The fuses and control board of an outdoor machine lie under a flat 3 mm steel deck and are reached through a service hatch. Design the hatch's cover; 120 are made a year.

All sizes are from the hatch's centre, first along the machine, then across it.

- The opening is 138 × 324 mm with 15 mm corner radii.
- Four M5 nuts are fixed under the deck on a 156 × 342 mm rectangle.
- A soft rubber seal, 3 mm thick, lies round the opening and is squeezed by 0.5 mm.
- Neighbours leave 100 mm each way along the machine and 190 mm each way across it.
- Rain and mud from above. No one stands on it.
- It is taken off and refitted by hand for service, so its edges must not cut.

This is a flat cover that only keeps water out and presses on a seal, so I leave it flat and cut it from 2 mm aluminium sheet. It weighs about 0.33 kg and is easily handled with one hand. It stays unpainted, which suits a part that is often unscrewed, because there is no paint to chip round the holes.

At 174 × 360 mm it overlaps the opening by 18 mm all round. That gives the seal a full-width seat and puts the screws in the middle of the rim, 9 mm from the edge. The ten holes are 5.5 mm, enough play to find the M5 nuts under the deck.

The corners have a 10 mm radius, and the edges are deburred on both faces, since the lid is held by its rim. A folded edge would be stiffer, but it would have to clear the seal and would trap mud on the deck.

Ten M5 screws press the lid on the whole seal. Squeezed by 0.5 mm, even soft sponge rubber pushes back with about 0.02 N/mm², which is 0.36 N on each mm of a long side. With screws at the corners alone, that would bow the 2 mm sheet by 16 mm over the 342 mm of a long side, and by about 0.7 mm over the 156 mm of a short side, so the middle of all four sides would press too little and could let water in. So there are six more screws: four 78 mm along and 57 mm across from the centre each way, and one in the middle of each short side, 171 mm across from the centre. With the screws no more than 114 mm apart the sheet bows by 0.2 mm at most, and 0.3 mm of the squeeze is left. The price is ten screws to undo for service.

The deck has nuts for the four corners only. I ask its designer for six more 5.5 mm holes at those places, with M5 nuts fixed under them; the front two of the four lie in the tongue of the deck's slope cover. I ask the seal's designer for the same six holes. The seal must be a sponge as soft as that.

CAD program (CadQuery, mm):

```python
"""Lid."""

import cadquery as cq

LID_L = 174
LID_W = 360
LID_RIM = 18
LID_T = 2
CLEAR = {3: 3.4, 4: 4.5, 5: 5.5, 6: 6.6, 8: 9, 10: 11, 12: 12.5, 16: 16.5}
SIDES = (-1, 1)  # right, left


def grid(dx, dy, at=(0, 0)):
    return [(at[0] + i * dx / 2, at[1] + j * dy / 2) for i in SIDES for j in SIDES]


HATCH = (LID_L - 2 * LID_RIM, LID_W - 2 * LID_RIM)
t = LID_T
open_middle = False

lid = cq.Workplane("XY").rect(LID_L, LID_W).extrude(t).edges("|Z").fillet(10)
if open_middle:
    lid = lid.cut(cq.Workplane("XY").rect(*HATCH).extrude(t).edges("|Z").fillet(15))

lid = (
    lid.faces(">Z")
    .workplane(origin=(0, 0, t))
    .pushPoints(grid(LID_L - LID_RIM, LID_W - LID_RIM))
    .hole(CLEAR[5])
    # Between the corners, so that the lid presses on the whole seal
    .pushPoints(grid(LID_L - LID_RIM, (LID_W - LID_RIM) / 3) + [(0, s * (LID_W - LID_RIM) / 2) for s in SIDES])
    .hole(CLEAR[5])
)

result = lid
```
